This link joins the shoulder drive (J2) of a 25 kg palletizing robot to its elbow drive (J3). Datum: x from J2 toward J3; y outward from the robot's centre plane; angles from x, positive rearward with the arm upright.

- J2 output: Ø170, face at y 78. Twelve M10 in groups at 0, 120 and 240°: r 67 at 0 and ±16.5°, r 49 at 0°. Dowel Ø8, r 65, 180°.
- J3 output: x 775, Ø124, face at y 78. Six M12, r 46, at 55, 90, 125, 235, 270 and 305°. Dowel Ø8, r 44, 180°.
- Screws enter from outside.
- J2 buffers, Ø40: r 150, at -4° (y 48) and 30° (y 80); 27 kN.
- J3 buffers, Ø32: r 114, y 41, at 153.5 and 172°; 13 kN.
- Peak torques: 4,000 and 1,500 N m.
- A motor reaches y 88 beside x 170 to 280.
- Shelter a Ø28.5 conduit.
- Zero pins, Ø8, at 0°: from the shoulder at r 153; into the J3 case's dowel hole at r 84.
- Grease outlets through both hubs, inside the outputs' O-rings of Ø72 and Ø60.
- Earth wire: one M5 screw.
- Little sag; 300 yearly.

Stiffness decides the material. Ductile iron is more than twice as stiff as aluminium, and this link lies close enough to J2 for its weight to cost little torque. A cored sand casting gives a closed, hollow section at 300 a year.

At x 330 the arm is 160 mm wide, with a second moment of about 14 x 10⁶ mm⁴. J2's peak bends it to 4,000,000 x 80 / 14,000,000 = 23 MPa. The side walls are 12 mm and the outer flat 9, so the flat freezes first and is fed through thicker metal.

The arm bows outward, with its back at y 136 where x is 190, to clear the motor at y 88. Each end is a cup open to the outside, so the hub screws go straight in. The floors under them are 27 mm at J2 and 23 at J3. Ribs on the back carry the buffers, and gussets 36 and 28 mm thick lead their load into the side wall. The conduit runs through the hollow on two clamp pads.

The part in CadQuery (millimetres):

```python
"""Upper arm. Here y runs inward, so the brief's y 78 is y = -78; z points rearward with the arm upright."""

import math
import cadquery as cq

UPPER_ARM = 775  # J2 to J3
PITCH = {3: 0.5, 4: 0.7, 5: 0.8, 6: 1, 8: 1.25, 10: 1.5, 12: 1.75}
TAP_DRILL = {3: 2.5, 4: 3.3, 5: 4.2, 6: 5, 8: 6.8, 10: 8.5, 12: 10.2}
CLEARANCE = {3: 3.4, 4: 4.5, 5: 5.5, 6: 6.6, 8: 9, 10: 11, 12: 13.5}
LEAD_IN = 0.8  # chamfer at every seat and spigot
DOWEL = 8
J2_BUFFER, J3_BUFFER = (40, 40, 8, 10), (32, 25, 8, 10)  # on the stops: diameter, height, stud, its length
AHEAD = (1, 0, 0)
FAR = (0, 1, 0)
NEAR = (0, -1, 0)
UP = (0, 0, 1)


class Holes:
    """Like holes. Each place is a plane on the surface, its normal out of the metal."""

    def __init__(self, places, d, depth, thread=0, through=True):
        self.places = places
        self.d = d
        self.depth = depth
        self.thread = thread  # tapped length; d is then the thread's size
        self.through = through


class Bore:
    """A machined round seat below a plane."""

    def __init__(self, plane, d, depth, lead=LEAD_IN):
        self.plane = plane
        self.d = d
        self.depth = depth
        self.lead = lead


def facing(origin, out, x_dir=AHEAD):
    return cq.Plane(origin, x_dir, out)


def level(z):
    return facing((0, 0, z), UP)


def side(y):
    """Sketches in x and z, looking at the near side."""
    return facing((0, y, 0), NEAR)


def across(x):
    """Sketches in y and z, looking from ahead."""
    return facing((x, 0, 0), AHEAD, FAR)


def polar(r, angle):
    return r * math.cos(math.radians(angle)), r * math.sin(math.radians(angle))


def direction(angle):
    """Unit vector in x and z, from ahead toward the rear."""
    u, v = polar(1, angle)
    return u, 0, v


def circle_of(pcd, count, first=0):
    return [polar(pcd / 2, first + 360 * k / count) for k in range(count)]


def corners(u0, u1, v0, v1, r=0):
    return [(u, v, r) if r else (u, v) for u, v in ((u0, v0), (u1, v0), (u1, v1), (u0, v1))]


def on(x, y, points, out=NEAR):
    """Places at points in x and z about a joint's axis."""
    return [facing((x + u, y, v), out) for u, v in points]


def tapped(places, size, length):
    return Holes(places, size, length + 3 * PITCH[size], length, through=False)


def tapped_through(places, size, wall):
    return Holes(places, size, wall, wall)


def clear(places, size, wall):
    return Holes(places, CLEARANCE[size], wall)


def pin_hole(places, d, depth, through=False):
    return Holes(places, d, depth, through=through)


def outline(points, plane):
    """A closed wire through (u, v) or (u, v, corner radius), ready to extrude or revolve."""
    face = cq.Face.makeFromWires(cq.Wire.makePolygon([cq.Vector(p[0], p[1], 0) for p in points], close=True))
    for u, v, r in (p for p in points if len(p) == 3 and p[2]):
        corner = min(face.Vertices(), key=lambda vertex: math.dist(vertex.toTuple(), (u, v, 0)))
        face = face.fillet2D(r, [corner])
    return cq.Workplane(plane).newObject([face.outerWire().moved(cq.Location(plane))]).toPending()


def turn(points, plane):
    """Revolves an outline of (radius, height) about the plane's normal."""
    return outline(points, cq.Plane(plane.origin, plane.xDir, plane.yDir * -1)).revolve(360, (0, 0, 0), (0, 1, 0))


def turn_arc(points, x, first, last):
    """Like turn, about the joint's axis at x and between two angles; heights run toward the near side."""
    plane = facing((x, 0, 0), direction(first - 90), direction(first))
    return outline(points, plane).revolve(last - first, (0, 0, 0), (0, 1, 0))


def bore(body, seats):
    """Cuts seats with their lead-ins."""
    for seat in seats:
        r, top = seat.d / 2, 0.01
        mouth = [(r + seat.lead, top), (r + seat.lead, 0), (r, -seat.lead)] if seat.lead else [(r, top)]
        body = body.cut(turn([(0, top), *mouth, (r, -seat.depth), (0, -seat.depth)], seat.plane))
    return body


def drill(body, table):
    for holes in table:
        r = (TAP_DRILL[holes.d] if holes.thread and not holes.through else holes.d) / 2
        steps = [(r, -holes.depth - holes.through), (0, -holes.depth - (1 if holes.through else 0.6 * r))]
        if holes.thread and not holes.through:
            steps = [(holes.d / 2, -holes.thread), (r, -holes.thread), *steps]
        profile = [(0, 0.5), (steps[0][0], 0.5), *steps]
        body = body.cut(cq.Workplane().newObject([turn(profile, place).val() for place in holes.places]))
    return body


class Cycloid:
    """Cycloidal reducer with its own main bearings. Origin: the back of the case flange; the output looks along +z."""

    def __init__(self, flange, pcd, output, bolts, bolt, dowel):
        self.flange = flange
        self.pcd = pcd
        self.output = output  # diameter, height of its face
        self.bolts = bolts
        self.bolt = bolt
        self.dowel = dowel


GROUP_R, GROUP_D = 55, 60  # the three groups of four hub screws
HEAVY = Cycloid(24, 230, (170, 77),
                [polar(r, a + g) for g in (0, 120, 240) for r, a in ((67, -16.5), (67, 0), (67, 16.5), (49, 0))], 10,
                polar(65, 180))
LIGHT = Cycloid(20, 168, (124, 53), [polar(46, a + g) for g in (90, 270) for a in (-35, 0, 35)], 12, polar(44, 180))
HUB_FLOOR, HUB_PILOT = 27, 18  # every reducer hub: wall under the screws (4 less at J3), depth of its pilot
SHOULDER_NEAR = -25
J2_ZERO_R = 153
ARM_ROWS = [(-104, 97, 33, -166, -162, -70), (-35, 97, 33, -180, -162, -70), (30, 97, 33, -213, -169, -72), (95, 95, 33, -245, -186, -88),
            (190, 90, 32, -266, -203, -136), (330, 80, 31, -271, -211, -152), (480, 73, 30, -255, -204, -143), (590, 71, 27, -235, -186, -122),
            (690, 72, 24, -206, -160, -90), (775, 75, 22, -167, -137, -72), (856, 75, 22, -124, -120, -70)]
ARM_WALL, HUB_BACK = 12, -60
FLAT_SHARE = 0.75  # of that wall, in the outer flat: it freezes first, and is fed through the full wall of the chamfers
LOWER_HUB, UPPER_HUB, CUP_WALL, LOWER_OVAL, UPPER_OVAL = 97, 75, 8, 101, 96
HUB_FACE = SHOULDER_NEAR + HEAVY.flange - HEAVY.output[1]
LOWER_FLOOR, UPPER_FLOOR = HUB_FACE - HUB_FLOOR, HUB_FACE - HUB_FLOOR + 4
CUP_STEP = 2  # cast floor above the screws' seats
TIP_LUG = (-104, -80)  # from y, to y; a pin through it finds the dowel hole of the J3 reducer's case
UPPER_CUP = facing((UPPER_ARM, UPPER_FLOOR, 0), NEAR)
SEGMENT_R, BAND = 65, 48  # two machined segments in the upper cup, and the cast band between them
ARM_STEP = [(70, -177, 6), (160, -197, 6), (160, -124, 6), (70, -96, 6)]  # on the rear edge
J2_RIB, J2_RIB_ENDS = (130, 170), [(-4, -28), (30, -60)]  # radii; angle and y at each end
J2_RIB_STEP, J2_RIB_CHAMFER = 11, 8  # from this angle on it is low and chamfered, to pass the J1 motor
J3_RIB, J3_RIB_ENDS = (98, 130), [(153.5, -25), (172, -25)]
RIB_GUSSETS = [(131, 36, [(-140, 10), (-73, 10), (-73, -16, 10), (-128, -88), (-140, -88)]), (648, 28, [(-118, 30), (-62, 30), (-62, 8, 10), (-108, -68), (-118, -68)])]
CLAMP_SPOTS = [(128, -236, -4), (655, -195, 6)]
CLAMP_GRIP = 15
ARM_EARTH_X = 92
GREASE_WAYS = [(LOWER_HUB, 18, 90), (UPPER_HUB, 10, 25)]  # outlets in the hubs' floors: from radius, to radius, angle
GREASE_DEPTH = 13


def buffer_seats(x, radii, ends, buffer):
    places = []
    for way, (angle, y) in zip((1, -1), ends):
        u, v = polar(sum(radii) / 2, angle)
        places.append(facing((x + u, y - buffer[0] / 2, v), direction(angle - 90 * way), FAR))
    return tapped(places, buffer[2], buffer[3] + 1)


def grease_outlet(x, rim_r, r, angle):
    u, v = polar(rim_r, angle)
    place = facing((x + u, HUB_FACE - GREASE_DEPTH, v), direction(angle), FAR)
    return Holes([place], 10, rim_r - r, 13, through=False)


ARM_BORES = [Bore(facing((0, HUB_BACK, 0), FAR), HEAVY.output[0], HUB_PILOT), Bore(facing((UPPER_ARM, HUB_BACK, 0), FAR), LIGHT.output[0], HUB_PILOT)]
CUP_SEATS = [Bore(facing((u, LOWER_FLOOR - CUP_STEP, v), NEAR), d, CUP_STEP, lead=0) for (u, v), d in [*((p, GROUP_D) for p in circle_of(2 * GROUP_R, 3)), ((0, 0), 48)]]
ARM_SPOT_FACES = [Bore(facing((ARM_EARTH_X, LOWER_FLOOR - CUP_STEP, 0), NEAR), 16, CUP_STEP, lead=0),
                  *[Bore(facing((x, y - CLAMP_GRIP - 11, z), NEAR), 10, 11, lead=0) for x, y, z in CLAMP_SPOTS]]
ARM_HOLES = {
    "J2 hub": clear(on(0, LOWER_FLOOR, HEAVY.bolts), HEAVY.bolt, HUB_FACE - LOWER_FLOOR),
    "J2 dowel": pin_hole(on(0, LOWER_FLOOR - CUP_STEP, [HEAVY.dowel]), DOWEL, HUB_FACE - LOWER_FLOOR + CUP_STEP, True),
    "J3 hub": clear(on(UPPER_ARM, UPPER_FLOOR, LIGHT.bolts), LIGHT.bolt, HUB_FACE - UPPER_FLOOR),
    "J3 dowel": pin_hole(on(UPPER_ARM, UPPER_FLOOR - CUP_STEP, [LIGHT.dowel]), DOWEL, HUB_FACE - UPPER_FLOOR + CUP_STEP, True),
    "J2 zero": pin_hole(on(0, J2_RIB_ENDS[0][1], [(J2_ZERO_R, 0)], FAR), DOWEL, 10),
    "J3 zero": pin_hole(on(UPPER_ARM, TIP_LUG[1], [(LIGHT.pcd / 2, 0)], FAR), DOWEL, TIP_LUG[1] - TIP_LUG[0], True),
    "grease way": Holes([on(x, HUB_FACE, [polar(r, a)], FAR)[0] for x, (_, r, a) in zip((0, UPPER_ARM), GREASE_WAYS)], DOWEL, GREASE_DEPTH, through=False),
    "J2 grease": grease_outlet(0, *GREASE_WAYS[0]),
    "J3 grease": grease_outlet(UPPER_ARM, *GREASE_WAYS[1]),
    "J2 buffers": buffer_seats(0, J2_RIB, J2_RIB_ENDS, J2_BUFFER),
    "J3 buffers": buffer_seats(UPPER_ARM, J3_RIB, J3_RIB_ENDS, J3_BUFFER),
    "earth": tapped([facing((ARM_EARTH_X, LOWER_FLOOR, 0), NEAR)], 5, 8.5),
    "clamp": clear([facing((x, y - CLAMP_GRIP, z), NEAR) for x, y, z in CLAMP_SPOTS], 5, CLAMP_GRIP),
    "dress pack": tapped_through([facing(spot, NEAR) for spot in ((166, -266, 21), (388, -271, 11), (626, -229, 20))], 6, ARM_WALL + 8),  # left free for the user's hoses
}


def arm_section(x, half, flat, front, crease, back, wall=0):
    """Crowned flat, two long chamfers and a crowned back; it runs past the arm's sides unless it is the room inside."""
    fall = (crease - front) / (half - flat)
    out = half - wall if wall else half + 8
    front, back, shoulder = front + wall * FLAT_SHARE, back - wall, front + wall * math.hypot(1, fall) + fall * (out - flat)
    upper = [(front + 0.8, flat - wall * 2 / 3, 0 if wall else 20), (shoulder, out), (back - 8, out)]
    return outline([(front, 0), *upper, (back, 0), *[(y, -z, *r) for y, z, *r in upper[::-1]]], across(x)).val()


def cup(x, r, reach, y, depth):
    """The hub's cup: round, and drawn out to an oval toward the middle of the arm."""
    way = 1 if reach > 0 else -1
    return (
        cq.Workplane(side(y))
        .moveTo(x, -way * r)
        .ellipseArc(abs(reach), r, -90 * way, 180 - 90 * way)
        .threePointArc((x - way * r, 0), (x, -way * r))
        .close()
        .extrude(depth)
    )


def arm_skin():
    waist = [(x, half) for x, half, *_ in ARM_ROWS if 0 < x - 40 < UPPER_ARM - 60]
    edge = [(0, LOWER_HUB), *waist, (UPPER_ARM, UPPER_HUB)]
    plan = (
        cq.Workplane(side(0))
        .spline(edge, tangents=[(1, 0), (1, 0)])
        .threePointArc((UPPER_ARM + UPPER_HUB, 0), (UPPER_ARM, -UPPER_HUB))
        .spline([(x, -half) for x, half in edge[-2::-1]], tangents=[(-1, 0), (-1, 0)], includeCurrent=True)
        .threePointArc((-LOWER_HUB, 0), (0, LOWER_HUB))
        .close()
        .extrude(300)
    )
    skin = cq.Workplane(obj=cq.Solid.makeLoft([arm_section(*row) for row in ARM_ROWS])).intersect(plan)
    skin = skin.union(cq.Workplane(side(HUB_BACK)).circle(LOWER_HUB - 0.5).extrude(60))
    skin = skin.union(cq.Workplane(side(HUB_BACK)).center(UPPER_ARM, 0).circle(UPPER_HUB - 0.5).extrude(45))
    lug = outline(corners(UPPER_ARM + UPPER_HUB - 8, UPPER_ARM + UPPER_HUB + 18, *TIP_LUG, 3), level(0)).extrude(12, taper=3)
    skin = skin.union(lug.mirror("XY", union=True))
    skin = skin.union(outline(ARM_STEP, level(78)).extrude(22, taper=3))
    (first, high), (last, low) = J2_RIB_ENDS
    skin = skin.union(turn_arc(corners(*J2_RIB, -high, 136), 0, first, last))
    inner, outer = J2_RIB[0] - 1, J2_RIB[1] + 1
    relief = [(inner, 0), (outer, 0), (outer, J2_RIB_CHAMFER - low), (outer - J2_RIB_CHAMFER, -low), (inner, -low)]
    skin = skin.cut(turn_arc(relief, 0, J2_RIB_STEP, last + 1))
    skin = skin.union(turn_arc(corners(*J3_RIB, -J3_RIB_ENDS[0][1], 116), UPPER_ARM, *[angle for angle, _ in J3_RIB_ENDS]))
    for x, thickness, gusset in RIB_GUSSETS:
        skin = skin.union(outline(gusset, across(x)).extrude(thickness))
    return skin


def arm_room(reach=290):
    """The hollow of the arm with both cups, which run out to y = -reach."""
    room = cq.Workplane(obj=cq.Solid.makeLoft([arm_section(*row, ARM_WALL) for row in ARM_ROWS]))  # through the skin's own rows, so that the wall is even along the arm
    room = room.intersect(outline(corners(30, UPPER_ARM - 30, -reach, LOWER_FLOOR - 8), level(-100)).extrude(200))
    for spot in CLAMP_SPOTS:
        room = room.cut(outline(corners(-14, 14, -22, 22, 6), facing(spot, NEAR)).extrude(CLAMP_GRIP + 10))
    for x, r, oval, floor in ((0, LOWER_HUB, LOWER_OVAL, LOWER_FLOOR), (UPPER_ARM, UPPER_HUB, -UPPER_OVAL, UPPER_FLOOR)):
        room = room.union(cup(x, r - CUP_WALL, oval, floor - CUP_STEP, reach + floor - CUP_STEP))
    return room


def upper_arm_casting():
    return bore(arm_skin().cut(arm_room()), ARM_BORES)


def cup_segments():
    band = cq.Workplane(UPPER_CUP).rect(3 * SEGMENT_R, BAND).extrude(CUP_STEP + 1)
    return cq.Workplane(UPPER_CUP).circle(SEGMENT_R).extrude(CUP_STEP + 1).cut(band).edges("|Y").fillet(10.5)


arm = upper_arm_casting()
arm = bore(arm, [*CUP_SEATS, *ARM_SPOT_FACES])
arm = arm.cut(cup_segments())
arm = drill(arm, ARM_HOLES.values())

result = arm
```
